Cables enter a drive's terminal box through this piece, which the fitter drops into the wall from above before the lid goes on. Datum: the lid joint, the opening's centreline, the wall's outer face.

- Opening: 41 mm wide at the joint, narrowing by 1° a side to a sill 25.2 mm down, 3 mm corner radii.
- Groove round it: 1.5 mm deep, 2 mm wide, starting 1.5 mm behind the outer face. Its flanks part toward the top by 0.3° each. The wall is 5 mm thick.
- Lid: a soft gasket presses on the joint; a 1 mm skirt reaches 2.5 mm down at the wall's outer face.
- Up to four cables, 3 to 9 mm; unused places stay closed.
- Room outside: 51 mm wide, 28.8 mm down, 17 mm out. Above the joint the lid's face is flush with the wall's, and the space in front of it is free.
- IP54, oil mist; 20,000 a year.

One elastic piece can seal wall, lid and cables, so the plate is solid rubber. Nitrile stands oil mist.

Four closed cones carry the cables. Each has steps 2 mm high, where the fitter cuts, and the bore tapers from 9 to 2 mm. They stand in a zigzag, which fits four roots of 12 mm across into the width with about 1 mm between neighbours.

A bore that ends at 3 mm doesn't seal the thinnest cable: cut at the last step it opens to 3.9 mm, and with only the closed end cut off to 3 mm, which leaves a 3 mm cable no squeeze. So the bore ends at 2 mm; with 1 mm cut off the end, the rubber grips that cable by 0.5 mm all round. At the last step the bore is 3 mm wide, so a cut there suits only cables from 4 mm up.

A tongue that fits tightly all over would be hard to push 25 mm down. This one has 0.1 mm of play and seals by a bead 0.5 mm wide, squeezed by 0.25 mm against the groove's inner flank. The groove's taper lets that squeeze build up gradually on the way down.

The top stands 0.2 mm above the joint, so the lid's gasket presses on rubber first. The neck stops 2.8 mm below the joint to leave way for the lid's skirt. A flange of 47 × 30 × 2 mm covers the opening outside.

The model, in FreeCAD:

```python
"""Entry plate. Solid rubber: a flange outside the wall, a neck through it, and a tongue that lies behind the housing's lips and the lid's apron.
The origin lies 13.5 mm below the lid joint, on the opening's centreline and in the wall's outer face; y points up and z out of the wall."""

import FreeCAD as App
import Part
from FreeCAD import Vector
from math import radians, tan

HEIGHT = 92.2
DRAFT = 1
GASKET_T, GASKET_GAP = 1, 0.8  # a gasket of another joint, free and squeezed; the neck is oversize by half the difference
SQUEEZE = (GASKET_T - GASKET_GAP) / 2
LID_T = 6
HOUSING_H = HEIGHT - LID_T
BOX_FLOOR = 61
SLOT_WALL = 5
APRON_H, APRON_PLAY = 2.5, 0.3  # the lid reaches down into the top groove of each entry plate
PLATE_W, PLATE_H, PLATE_T, PLATE_R, PLATE_Z = 47, 30, 2, 5, 72.7
OPENING_W, OPENING_R, LIP_T, GROOVE_W, GROOVE_DEPTH = 41, 3, 1.5, 2, 1.5
GROOVE_DRAFT = 0.3
TONGUE_PLAY, BEAD_W, BEAD_H, BEAD_AT = 0.1, 0.5, 0.35, 0.7  # the tongue slides freely; only its bead is squeezed, by 0.25
PLATE_PROUD = 0.2  # above the lid joint, by as much as the rubber gives under the gasket
CONE_STEP_X, CONE_ROW = 8.8, 4.8
CONES = [((k - 1.5) * CONE_STEP_X, CONE_ROW * (1 if k % 2 else -1)) for k in range(4)]
CONE_D, CONE_STEPS, CONE_STEP_H = 12, 4, 2
CABLE_DS = (9, 3)  # the thickest and the thinnest cable
CABLE_GRIP = 0.5  # all round the thinnest cable: a cone's bore tapers from the thickest one's size to so much less than the thinnest one's


def slope(length, angle=DRAFT):
    return length * tan(radians(angle))


def u_block(grow, top, depth):
    """A plate slot's opening, about the plate's middle, wider and deeper by grow, and filled to a depth inward of the wall's outer face."""
    half, sill = OPENING_W / 2 + grow, BOX_FLOOR - PLATE_Z - grow
    lean = slope(top - sill)
    points = [Vector(-half + lean, sill, 0), Vector(half - lean, sill, 0), Vector(half, top, 0), Vector(-half, top, 0)]
    block = Part.Face(Part.makePolygon(points + points[:1])).extrude(Vector(0, 0, -depth))
    corners = [e for e in block.Edges if abs(e.CenterOfMass.y - sill) < 0.01 and abs(e.CenterOfMass.x) > 1]
    return block.makeFillet(OPENING_R + grow, corners)


def groove_wedge(front=0, back=0):
    """The room between the flanks of a plate's groove, which part toward the top; front and back move a flank outward of the wall."""
    low, top = -PLATE_H / 2, PLATE_H / 2
    lean = slope(PLATE_H / 2, GROOVE_DRAFT)
    outer, inner = front - LIP_T, back - LIP_T - GROOVE_W
    profile = [(low, inner + lean), (top, inner - lean), (top, outer + lean), (low, outer - lean)]
    points = [Vector(-PLATE_W, y, z) for y, z in profile]
    return Part.Face(Part.makePolygon(points + points[:1])).extrude(Vector(2 * PLATE_W, 0, 0))


joint, tip = HOUSING_H - PLATE_Z, PLATE_T + CONE_STEPS * CONE_STEP_H
top = joint + PLATE_PROUD

tongue = groove_wedge(0, TONGUE_PLAY).common(u_block(GROOVE_DEPTH - TONGUE_PLAY, top, SLOT_WALL))

bead = u_block(BEAD_AT + BEAD_W / 2, top, SLOT_WALL).cut(u_block(BEAD_AT - BEAD_W / 2, top, SLOT_WALL))
bead = bead.common(groove_wedge(-1, TONGUE_PLAY - BEAD_H))

flange = Part.makeBox(PLATE_W, PLATE_H, PLATE_T, Vector(-PLATE_W / 2, -PLATE_H / 2, 0))
for side, radius in ((-1, PLATE_R), (1, 1.5)):
    corners = [e for e in flange.Edges
               if abs(e.CenterOfMass.z - PLATE_T / 2) < 0.01 and abs(e.CenterOfMass.y - side * PLATE_H / 2) < 0.01
               and abs(e.CenterOfMass.x) > 1]
    flange = flange.makeFillet(radius, corners)
flange = flange.makeFillet(0.6, [e for e in flange.Edges if e.CenterOfMass.z > PLATE_T - 0.01])

neck = u_block(SQUEEZE, joint - APRON_H - APRON_PLAY, LIP_T + GROOVE_W / 2)

# four closed, stepped cones
cones, bores = [], []
for x, y in CONES:
    for k in range(CONE_STEPS):
        cones.append(Part.makeCone(CONE_D / 2 - k, CONE_D / 2 - k - 0.5, CONE_STEP_H, Vector(x, y, PLATE_T + k * CONE_STEP_H)))
    bores.append(Part.makeCone(CABLE_DS[0] / 2 + 0.2, CABLE_DS[0] / 2, SLOT_WALL + PLATE_T, Vector(x, y, -SLOT_WALL)))
    bores.append(Part.makeCone(CABLE_DS[0] / 2, CABLE_DS[1] / 2 - CABLE_GRIP, tip - 1 - PLATE_T, Vector(x, y, PLATE_T)))

part = flange.multiFuse([neck, tongue, bead] + cones).removeSplitter()
result = part.cut(bores)
Part.show(result)
```
